- Covers the head of a valve spindle and locks it, valve open or shut.
- Datum: the body's flat top, midway between two M6 threads at x ±23 mm. The top is 30 mm deep, front to back.
- Spindle head: a 9 mm square, corners Ø11.95, axis at x 1, top at 27 mm. Its sides lie along x and y at both ends of the travel.
- A clip on the spindle sweeps a radius of 9.05 mm, up to 0.9 mm above the top.
- A 4 mm rubber gasket lies under this part and should be squeezed to 3.2 mm, no further.
- The head may turn less than 5° from either end. The lock holds the disc against the oil's flow; a spanner never loads it.
- Room: 40 mm above the body.
- Rain and sun for 30 years. A fitter may put it on either way round.
- 4,000 a year.

A hollow cover with a lock inside, two bolt holes and two spacers is costly to mill, but comes out of one die. I cast it in A380 and paint it.

The lock is a slot, 9.6 mm wide, that runs along the bolt line. The spindle stands 1 mm off centre in that direction, so the slot takes it whichever way round the cap goes on. A 1.2 mm bevel leads the head in. The slot's sides draw in by 2°, so where they grip they let the head turn only 3.1°. Bolt clearance adds 0.75°.

The cap is 27 mm high with walls of about 2.7 mm, and its roof clears the spindle by 0.7 mm. A collar 3.2 mm long under each ear stands on the body and stops the gasket's squeeze. The outside has 1.5° of draft and the parting lies at the sole. A small flat land on the flange's edge takes the gate.

The model, in build123d:

```python
"""Cap. Here z 0 is the flange's sole, 3.2 mm above the body's top; the collars reach down to the top."""

from math import asin, cos, radians, sin, tan
from build123d import *

CAP_D, CAP_H = 27, 27
CAP_CROWN_R, CAP_ROOT_R = 2.5, 1.5
FLANGE_W, FLANGE_T, EAR_R = 29, 5, 7.5
DRAFT = 1.5
CAP_WALL, CAP_INNER_R, CORE_DRAFT = 2.5, 0.8, 2
SOCKET_AF, SOCKET_LEAD, SOCKET_Z = 9.6, 1.2, 19.5  # a slot locks the square open or shut, either way round
GASKET_SET = 3.2
COLLAR_D, COLLAR_ROOT_R = 11, 0.5  # a collar under each ear seats on the body and stops the squeeze
GATE_W, GATE_H = 5, 1.5  # flat land at the back of the flange, where the gate is trimmed
BOLT_HOLE = 6.6
BOLT_SPAN = 46
FLANK = asin((FLANGE_W - 2 * EAR_R) / BOLT_SPAN)  # slant of the flange's straight sides
BOLTS = GridLocations(BOLT_SPAN, 0, 2, 1).local_locations


def flange_outline():
    """Two ears, joined to the round middle by tangents."""
    with BuildSketch(mode=Mode.PRIVATE) as outline:
        Circle(FLANGE_W / 2)
        with Locations(BOLTS):
            Circle(EAR_R)
        normal = Vector(sin(FLANK), cos(FLANK))
        a, b = normal * FLANGE_W / 2, Vector(BOLT_SPAN / 2, 0) + normal * EAR_R
        with PolarLocations(0, 2):
            Polygon((a.X, -a.Y), (b.X, -b.Y), (b.X, b.Y), (a.X, a.Y), align=None)
    return outline.sketch


def cap_outside():
    with BuildPart() as cap:
        with BuildSketch(Plane.XZ) as section:
            crown = (CAP_D / 2 - (CAP_H - FLANGE_T) * tan(radians(DRAFT)), CAP_H)
            root = (CAP_D / 2, FLANGE_T)
            Polygon((0, 0), (BOLT_SPAN, 0), (BOLT_SPAN, FLANGE_T), root, crown, (0, CAP_H), align=None)
            fillet(section.vertices().sort_by_distance(crown)[0], CAP_CROWN_R)
            fillet(section.vertices().sort_by_distance(root)[0], CAP_ROOT_R)
        revolve(axis=Axis.Z)
        extrude(flange_outline(), CAP_H, taper=DRAFT, mode=Mode.INTERSECT)
        with Locations(Pos(Z=-GASKET_SET / 2)), Locations(BOLTS):
            Cone(COLLAR_D / 2 - GASKET_SET * tan(radians(CORE_DRAFT)), COLLAR_D / 2, GASKET_SET)
        sole = cap.faces().sort_by_distance((0, 0, 0))[0]
        fillet(sole.inner_wires().edges(), COLLAR_ROOT_R)
        with Locations((0, FLANGE_W / 2)):
            Box(GATE_W, GATE_H, GATE_H, align=(Align.CENTER, Align.MAX, Align.MIN))
    return cap.part


roof, mouth, cheek = CAP_H - CAP_WALL, CAP_D / 2 - CAP_WALL, SOCKET_AF / 2
slope = tan(radians(CORE_DRAFT))
with BuildPart() as room:
    Cone(mouth, mouth - roof * slope, roof, align=(Align.CENTER, Align.CENTER, Align.MIN))
    with BuildSketch(Plane.YZ):
        Polygon((cheek + SOCKET_LEAD, SOCKET_Z), (mouth, SOCKET_Z), (mouth, roof),
                (cheek - (roof - SOCKET_Z - SOCKET_LEAD) * slope, roof), (cheek, SOCKET_Z + SOCKET_LEAD), align=None)
        mirror(about=Plane.YZ)
    extrude(amount=mouth, both=True, mode=Mode.SUBTRACT)
    fillet(room.edges().filter_by_position(Axis.Z, SOCKET_Z - 1, CAP_H), CAP_INNER_R)
outside = cap_outside()
with BuildPart() as cap:
    add(outside)
    add(room.part, mode=Mode.SUBTRACT)
    grip = FLANGE_T + GASKET_SET
    with Locations(Pos(Z=FLANGE_T - grip / 2)), Locations(BOLTS):
        Cone(BOLT_HOLE / 2 + grip * tan(radians(DRAFT)), BOLT_HOLE / 2, grip, mode=Mode.SUBTRACT)

result = cap.part
```
